- One sheet of the stator stack in a servo motor: 1.27 N m lasting, 3.81 N m peak, 3,000 rpm, ten-pole rotor.
- 48,000 sheets a year; a stack is 56 long.
- Rotor: 34 diameter over its sleeve.
- Housing: aluminium, bore 56 at 20 °C, 2 mm wall at its thinnest. The joint between stack and housing carries the heat out, with the housing at about 120 °C in service.
- Keyway in the housing: 4 wide, 1.3 deep, in line with a tooth.
- Bake-outs reach 180 °C, with the motor off. The stack must not lose its angle.
- Winding: twelve coils, one round each tooth, of 0.475 mm wire, over 0.25 mm film.

With ten poles at 3,000 rpm the iron sees 250 Hz, so thin, low-loss sheet pays: M270-35A, 0.35 thick. The yearly number justifies a die.

The bore is 34.8, which gives a 0.4 air gap. Teeth are 4.4 wide with parallel sides, so each coil lies tight along its whole tooth. The yoke is 2.4 at its thinnest, a little over half a tooth, because a tooth's flux splits both ways. Slots open by 2.2 at the bore.

The outside is 56.09. Aluminium outgrows steel here by about 0.00065 mm a kelvin, so the 0.09 shrink stays shut to about 159 °C with a bore of 56.00. A bake-out goes past that, so the sheet has a tab 3.9 wide that reaches 1 mm into the keyway and holds the angle while the fit is loose. It stands behind a tooth, where the yoke is thickest.

CAD program (FreeCAD, mm):

```python
"""Stator lamination."""

import math
import FreeCAD as App
import Part
from FreeCAD import Vector

STATOR_BORE = 56
STATOR_KEYWAY_ANGLE = 300
SLOTS = 12
STATOR_SHEET_T = 0.35
STATOR_ID, STATOR_SHRINK = 34.8, 0.09  # the fit stays shut, and passes the heat, in a housing that is warm from the rated torque
STATOR_TAB_W, STATOR_TAB_H, STATOR_TAB_R = 3.9, 1, 0.3  # keys the stack to the housing, which grows off it in a bake-out
TOOTH_W, SHOE_U, YOKE_U, TIP, SLOT_R = 4.4, 18.7, 24.8, (18, 3.7), 0.5
FIRST_TOOTH = 150

ORIGIN, Z_AXIS = Vector(0, 0, 0), Vector(0, 0, 1)


def polar(r, angle):
    return r * math.cos(math.radians(angle)), r * math.sin(math.radians(angle))


def turned(point, angle):
    c, s = polar(1, angle)
    return point[0] * c - point[1] * s, point[0] * s + point[1] * c


TOOTH_ANGLES = [FIRST_TOOTH + k * 360 / SLOTS for k in range(SLOTS)]
SLOT_ANGLES = [angle + 180 / SLOTS for angle in TOOTH_ANGLES]


def on_stator_key(width, height):
    """A rectangle across the stator's seat, at its keyway, that reaches so far out."""
    section = Part.makePlane(2 * height, width, Vector(STATOR_BORE / 2 - height, -width / 2, 0))
    return section.rotated(ORIGIN, Z_AXIS, STATOR_KEYWAY_ANGLE)


def slot_corners():
    """One stator slot about +x, from the bore round to the bore."""
    half_pitch = 180 / SLOTS
    side = [turned(p, -half_pitch) for p in (TIP, (SHOE_U, TOOTH_W / 2), (YOKE_U, TOOTH_W / 2))]
    side = [(STATOR_ID / 2 - 1, side[0][1]), *side]
    return [*side, (YOKE_U / polar(1, half_pitch)[0], 0), *[(x, -y) for x, y in reversed(side)]]


def slot_prism():
    corners = slot_corners()
    points = [Vector(x, y, 0) for x, y in corners]
    prism = Part.Face(Part.makePolygon(points + points[:1])).extrude(Vector(0, 0, STATOR_SHEET_T))
    upright = [e for e in prism.Edges if e.BoundBox.ZLength > STATOR_SHEET_T / 2]
    return prism.makeFillet(SLOT_R, [e for e in upright if e.CenterOfMass.x > corners[1][0] + 0.1])


slot = slot_prism()
tab = on_stator_key(STATOR_TAB_W, STATOR_TAB_H).extrude(Vector(0, 0, STATOR_SHEET_T))

# the disc's seam lies under the tab, and the bore's in the mouth of a slot
disc = Part.makeCylinder((STATOR_BORE + STATOR_SHRINK) / 2, STATOR_SHEET_T)
disc = disc.rotated(ORIGIN, Z_AXIS, STATOR_KEYWAY_ANGLE)
bore = Part.makeCylinder(STATOR_ID / 2, STATOR_SHEET_T).rotated(ORIGIN, Z_AXIS, SLOT_ANGLES[0])

sheet = disc.fuse(tab).removeSplitter()
tab_corners = sorted(sheet.Edges, key=lambda e: e.CenterOfMass.Length)[-2:]
sheet = sheet.makeFillet(STATOR_TAB_R, tab_corners)
sheet = sheet.cut(bore)
sheet = sheet.cut([slot.rotated(ORIGIN, Z_AXIS, angle) for angle in SLOT_ANGLES])

result = sheet
Part.show(result)
```
